This part joins a swivelling camera housing to its pivot. Datum: the pivot axis and the underside of the carriage; u runs back along the camera, w across it, in mm.

- Above: a 53.8 journal reaches 4.5 below the datum. Two M3 screws at radius 21.5, at 94 and 274 degrees from u, end 10.5 below it. They pull 250 N each, 760 N if overtightened.
- Below: the housing's roof, 5 thick, lies 13 below the datum. Four M3 x 12 screws come up through it at u = ±14, w = -5 and -19.
- Stop: a curved groove in the carriage, radius 32, 4.6 wide and 5 deep, is centred near 205 degrees.
- Wiring: a 7 x 4 x 9.5 socket at (25, -21.5) has its mouth level with the roof's inner face. Its lead goes up, gripped, into an open bay that runs out past (5, -50). Hide the bay about that far.

Backlash on the journal must go, and the slack swivel needs an adjustable drag of about 0.6 Nm. Make 60 a year.

Screws enter this part from both faces and the rim, so I mill it from cast PA6 plate in two main set-ups. It is a disc of 36.5 mm radius with a lobe of 18 mm radius, which covers the lead's bay about as far as asked.

A 54 mm recess, 5 deep, takes the journal and leaves 8 mm of floor. The housing screws get 7 mm of thread there. The clamp screws pull upwards, so the 4 mm holes for brass inserts have 7 mm counterbores from below for their flanges. Even 760 N on a 6.4 mm flange is 39 MPa.

Three holes, threaded M5 from below and 4.2 mm at the top, take a rubber ball and a screw each for the drag. One is out in the lobe, 56 mm from the axis, where it has most leverage.

A blind 3.95 mm hole, 10 deep, grips a 4 mm stop pin. An M2.5 set screw through the rim, 2.9 mm down, presses on the journal. The socket's slot leads into a 6.9 mm seat for a rubber grip.

The part in FreeCAD (millimetres):

```python
"""Swivel boss."""

import FreeCAD as App
import Part
from FreeCAD import Vector
from math import acos, cos, degrees, radians, sin

GRIP_SEAT = 6.9
AIM = 43
JOURNAL = 54
REGISTER = 5
INSERT = (4, 6)
FLANGE_ROOM = 7
INDEX_R = 21.5
INDEX_START = 137
BOSS_R, BOSS_T, LOBE, LOBE_R, LOCK_ANGLE, LOCK_Z = 36.5, 13, (6.5, -48), 18, 97, -2.9
BRAKES = [(25.5, 18.5), (-25.5, 18.5), (10, -55)]
BRAKE_SCREW = 10
STOP_R = 32
STOP_ANGLE = 205
STOP_D = 4
STOP_L = 14
STOP_OUT = 4
SOCKET_AT = (25, -21.5)
SOCKET = (7, 4, 9.5)
HOUSING_SCREWS = [(u, w) for u in (-14, 14) for w in (-5, -19)]
ROOF = 5
SOCKET_SEAT = SOCKET[2] - ROOF  # the socket's mouth is level with the roof's inner face
PITCH = {2: 0.4, 2.5: 0.45, 3: 0.5, 4: 0.7, 5: 0.8, 6: 1}


def polar(radius, angle):
    return radius * cos(radians(angle)), radius * sin(radians(angle))


def holes(shape, places, way, d, depth):
    """Cuts holes from the places along a direction."""
    return shape.cut([Part.makeCylinder(d / 2, depth, Vector(*place), way) for place in places])


def on_z(points, z):
    return [(x, y, z) for x, y in points]


Z = Vector(0, 0, 1)
BOSS_SCREWS = [polar(INDEX_R, INDEX_START - AIM + half) for half in (0, 180)]
FLANGE_SEAT = BOSS_T - REGISTER - INSERT[1]

lobe = Vector(*LOBE)
tip = lobe / lobe.Length
spread = degrees(acos((BOSS_R - LOBE_R) / lobe.Length))
flanks = [App.Rotation(Z, side * spread).multVec(tip) for side in (-1, 1)]
a, b = flanks[0] * BOSS_R, lobe + flanks[0] * LOBE_R
c, d = lobe + flanks[1] * LOBE_R, flanks[1] * BOSS_R
outline = Part.Wire([
    Part.LineSegment(a, b).toShape(),
    Part.Arc(b, lobe + tip * LOBE_R, c).toShape(),
    Part.LineSegment(c, d).toShape(),
    Part.Arc(d, tip * -BOSS_R, a).toShape(),
])
outline.translate(Z * -BOSS_T)
boss = Part.Face(outline).extrude(Z * BOSS_T)

boss = holes(boss, [(0, 0, 0)], -Z, JOURNAL, REGISTER)
boss = holes(boss, [(*SOCKET_AT, 0)], -Z, GRIP_SEAT, BOSS_T - SOCKET_SEAT)

half, r = SOCKET[0] / 2, (SOCKET[1] + 0.1) / 2
slot = Part.Wire([
    Part.LineSegment(Vector(-half, -r, 0), Vector(half, -r, 0)).toShape(),
    Part.Arc(Vector(half, -r, 0), Vector(half + r, 0, 0), Vector(half, r, 0)).toShape(),
    Part.LineSegment(Vector(half, r, 0), Vector(-half, r, 0)).toShape(),
    Part.Arc(Vector(-half, r, 0), Vector(-half - r, 0, 0), Vector(-half, -r, 0)).toShape(),
])
slot.translate(Vector(*SOCKET_AT, -BOSS_T))
boss = boss.cut(Part.Face(slot).extrude(Z * SOCKET_SEAT))

boss = holes(boss, on_z(HOUSING_SCREWS, 0), -Z, 3, BOSS_T)
boss = holes(boss, on_z(BOSS_SCREWS, 0), -Z, INSERT[0], BOSS_T)
boss = holes(boss, on_z(BOSS_SCREWS, -BOSS_T), Z, FLANGE_ROOM, FLANGE_SEAT)
boss = holes(boss, on_z(BRAKES, 0), -Z, 5 - PITCH[5], BOSS_T)
boss = holes(boss, on_z(BRAKES, -BOSS_T), Z, 5, BRAKE_SCREW + 1.2)
boss = holes(boss, [(*polar(STOP_R, STOP_ANGLE), 0)], -Z, STOP_D - 0.05, STOP_L - STOP_OUT)  # blind: the carriage shuts the pin in
# from 1 mm outside the rim to 1 mm inside the journal
boss = holes(boss, [(*polar(BOSS_R + 1, LOCK_ANGLE), LOCK_Z)], Vector(*polar(-1, LOCK_ANGLE), 0), 2.5, BOSS_R - JOURNAL / 2 + 2)

result = boss
Part.show(result)
```
